A camera lift is moved by a nut on a screw, and the screw is yours. It must hold the camera when the power is off.

Distances run rearward from the face where the nut stops. The bronze nut, Tr8 x 1.5 and 12 long, travels with its front between 0 and 16.8. A bronze bush of 8 mm bore lies from -5 to 0; its flange takes the thrust at -5. A thrust washer faces it at -10.1, and the housing's bore between them is 14.2. At -7.5 a 3.4 hole comes through the housing from below, for a set screw and its key. A second bush, 4 mm bore, lies from 29.8 to 32.8. The motor's 4 mm shaft, with a flat, comes from the front and ends at -3.1.

The camera pulls the nut rearward with 270 N, or 600 N if the arm jams. The motor gives 0.7 N m at 100 rpm. The housing is dry. 150 a year.

Tr8 x 1.5 has a lead angle of 3.8 degrees, so it holds with any friction above about 0.064. Steel on bronze gives more than that, and no brake is needed.

A 13 mm collar, 5 long, runs between the bush's flange and the washer with 0.1 mm of float, and keeps the thrust off the motor. The collar also has a reamed 4.02 bore for the motor's shaft and an M3 set screw that bears on its flat. An 8 mm journal follows, then a 6 mm relief, 2.3 wide, where the threading tool runs out. The far end is a 4 mm journal.

The relief is the weakest place: 600 N / 28 mm² = 21 N/mm², with 17 N/mm² of shear from 0.7 N m. Heat-treated 42CrMo4 has ample strength and gives the bronze a hard partner. The piece is turned and threaded from bar, since every surface but the set screw's hole is round.

CAD program (CadQuery, mm):

```python
"""Lead screw. Its z runs rearward; the face where the nut stops, the brief's zero, is at z = NUT_STOP = 31.75."""

import math
import cadquery as cq

LIFT_HIGH = 72
POINT = math.tan(math.radians(20))  # the point of a 140 degree drill, per mm of radius
FRONT_PIVOT = (43, 36.5)
PIVOT_STEP = (35.5, 9)
REAR_PIVOT = (FRONT_PIVOT[0] + PIVOT_STEP[0], FRONT_PIVOT[1] + PIVOT_STEP[1])
LEAD_D = 8
LEAD_Z = 26.5
LEVER_R = 15
LEVER_LEAN = 32
ROD_L = 32
NUT_L = 12


def lever_pin(lift):
    lean = math.radians(LEVER_LEAN - lift)
    return REAR_PIVOT[0] + LEVER_R * math.sin(lean), REAR_PIVOT[1] - LEVER_R * math.cos(lean)


def nut_y(lift):
    y, z = lever_pin(lift)
    return y - math.sqrt(ROD_L ** 2 - (z - LEAD_Z) ** 2)


NUT_STOP = round(nut_y(LIFT_HIGH) - NUT_L / 2, 2)  # the nut meets its guide's front wall
LEAD_BUSH = (8, 11, 5, 14, 1.5)
TAIL_BUSH = (4, 7, 3)
COLLAR_D = 13
COLLAR_L = 5
LEAD_RELIEF = 2.3
LEAD_END = 61.3
COLLAR_REAR = NUT_STOP - LEAD_BUSH[2]
COLLAR_FRONT = COLLAR_REAR - COLLAR_L
LEAD_SET_SCREW = COLLAR_FRONT + COLLAR_L / 2
POST = (LEAD_END + 0.2, LEAD_END + 0.2 + TAIL_BUSH[2])
# (diameter, z), chamfers included
LEAD_SCREW = [
    (4.02, COLLAR_FRONT + 0.3), (4.02 + 0.6, COLLAR_FRONT),
    (COLLAR_D - 0.6, COLLAR_FRONT), (COLLAR_D, COLLAR_FRONT + 0.3),
    (COLLAR_D, COLLAR_REAR - 0.3), (COLLAR_D - 0.6, COLLAR_REAR),
    (LEAD_D, COLLAR_REAR), (LEAD_D, NUT_STOP),
    (6, NUT_STOP), (6, NUT_STOP + LEAD_RELIEF),
    (LEAD_D, NUT_STOP + LEAD_RELIEF),
    (LEAD_D, LEAD_END - 0.8), (LEAD_D - 1.6, LEAD_END),
    (TAIL_BUSH[0], LEAD_END),
    (TAIL_BUSH[0], POST[1] - 0.3), (TAIL_BUSH[0] - 0.6, POST[1]),
    (0, POST[1]),
    (0, COLLAR_FRONT + 8 + 2 * POINT), (4.02, COLLAR_FRONT + 8),
]


def section(profile):
    """Half the section of a round piece, to be revolved about z."""
    return cq.Workplane("XZ").polyline([(d / 2, z) for d, z in profile]).close()


set_screw = (
    cq.Workplane("YZ", origin=(COLLAR_D / 2, 0, LEAD_SET_SCREW))
    .circle(1.5)  # M3
    .extrude(-(COLLAR_D / 2 - 1))
)

screw = section(LEAD_SCREW).revolve(360, (0, 0, 0), (0, 1, 0)).cut(set_screw)

result = screw
```
